A print head hangs from lines at three corners. This piece forms one corner and gives three lines their hold.

Origin: the corner's axis at the underside of the head's lower plate; +y points to the head's centre. Two plates, each 3 mm thick, lie at z = 0 to 3 and 17 to 20. Both end at y = 23, with M3 bolts at y = 33 and 50.

Each line turns round a small pulley block with an eye of 3 mm wire, 15 mm across, to hang on a 3 mm cross pin 24 mm long. The lifting block pulls up from y = 11, z = 10. Two side blocks pull away from the head, at 30° to the x axis on either side, from 14 mm off the axis at z = -12. They pull anywhere from 5° upward to 58° downward and swing 25° sideways.

In use: 25 N lifting, 10 N a side block. If a winch stalls: 140 N and 210 N. 15 a year.

The pockets for three swinging eyes undercut one another, which suits sintered PA12 and hardly anything else at this volume. The pin holes are reamed for a press fit.

The stalled side block is the worst load. At 58° it pulls down with 178 N, about 30 mm outside the plates' edge, so 5.3 N m. The tongue between the plates is 14 mm thick and, beside the lifting slot, 27 mm wide in all: 5,300 / (27 x 14² / 6) = 6 MPa. It fills the gap between the plates, and two M3 bolts clamp it.

Each side pocket is only 4.5 mm wide at its pin. From 3 mm off the pin's axis its walls flare by 55° a side until the pocket is 16 mm wide, and run straight from there. The pin is held close to the load and hardly bends. The eye turns about its wire, 3 mm behind the pin's axis, so walls that flared by only 25° would stop it at about 15° of the 25° that it needs. At 25° its far side reaches 12 x sin 25° + 1.5 = 6.6 mm from the pocket's middle, and the wall there is 8 mm away. The lifting eye has an upright slot, 10 x 20 mm, open at the top.

The body is 44 mm round and tapers below to 12 mm at z = -48.

CAD program (OpenSCAD, mm):

```openscad
// Head corner.

$fn = 96;

CLEAR_3 = 3.4;     // an M3 screw's clearance hole
GRIP = 0.05;
eps = 0.01;

SHEAVE_PIN = [3, 24];
// a side pocket's radius about its pin, the flare of each wall in degrees, and its full width
EYE_ROOM = 17;
EYE_FLARE = 55;
EYE_WIDE = 16;
LIFT_R = 232;
RING_WIRE = 3;
HEAD_T = 3;
HEAD_GAP = 14;
CORNER_R = 243;
CORNER_D = 44;
HEAD_TOP = 2 * HEAD_T + HEAD_GAP;
CORNER_BOLTS = [[0, -210], [0, -193]];
CORNER_DROP = 48;
CORNER_PIN_Z = 10;
CORNER_SHEAVES = [210, 330];
CORNER_SHEAVE_R = 14;
CORNER_SHEAVE_Z = -12;

function mirrored(half) =
    concat(half, [for (i = [len(half) - 1 : -1 : 0]) [-half[i].x, half[i].y]]);

// Revolves a profile of [diameter, z] about z.
module turned(profile) {
    rotate_extrude()
        polygon([for (p = profile) [p[0] / 2, p[1]]]);
}

// A pin hole along x, and room about it, within these bounds, for a block's eye, which turns about its wire behind the pin.
module eye_pocket(y, z) {
    waist = RING_WIRE / 2 + 0.75;
    rim = EYE_WIDE / 2;
    flare_end = 3 + (rim - waist) / tan(EYE_FLARE);
    half = [[waist, 0], [waist, 3], [rim, flare_end], [rim, EYE_ROOM]];
    intersection() {
        rotate([0, 90, 0])
            rotate_extrude()
                polygon([for (p = mirrored(half)) [p.y, p.x]]);
        translate([-EYE_ROOM, y[0], z[0]])
            cube([2 * EYE_ROOM, y[1] - y[0], z[1] - z[0]]);
    }
    rotate([0, 90, 0])
        cylinder(d = SHEAVE_PIN[0] - GRIP, h = 2 * SHEAVE_PIN[1], center = true);
}

module rounded(size, radius) {
    offset(r = radius) offset(delta = -radius)
        square(size, center = true);
}

// Room for a line ring that hangs on a cross pin.
module ring_pocket(y, pin_z, span) {
    translate([0, y, span[0]])
        linear_extrude(span[1] - span[0])
            rounded([10, 20], 2);
    translate([0, y, pin_z])
        rotate([0, 90, 0])
            cylinder(d = SHEAVE_PIN[0] - GRIP, h = 60, center = true);
}

// The pin of a side line's block in a head corner: along x, with y outward, the way the block pulls.
module corner_pin_place(angle) {
    rotate([0, 0, angle - 90])
        translate([0, CORNER_SHEAVE_R, CORNER_SHEAVE_Z])
            children();
}

module corner() {
    difference() {
        union() {
            turned([[0, -CORNER_DROP], [12, -CORNER_DROP], [20, -32], [CORNER_D - 4, -22], [CORNER_D, -12],
                    [CORNER_D - 4, HEAD_T], [CORNER_D, HEAD_TOP], [0, HEAD_TOP]]);
            translate([0, 0, HEAD_T])
                linear_extrude(HEAD_GAP)
                    polygon(mirrored([[16, 0], [24, 58]]));
        }
        for (p = CORNER_BOLTS)
            translate([p.x, p.y + CORNER_R, 0])
                cylinder(d = CLEAR_3, h = HEAD_TOP);
        ring_pocket(CORNER_R - LIFT_R, CORNER_PIN_Z, [HEAD_T, HEAD_TOP + eps]);
        for (angle = CORNER_SHEAVES)
            corner_pin_place(angle)
                eye_pocket([-8, EYE_ROOM + 1], [-EYE_ROOM - 1, 9]);
    }
}

corner();
```
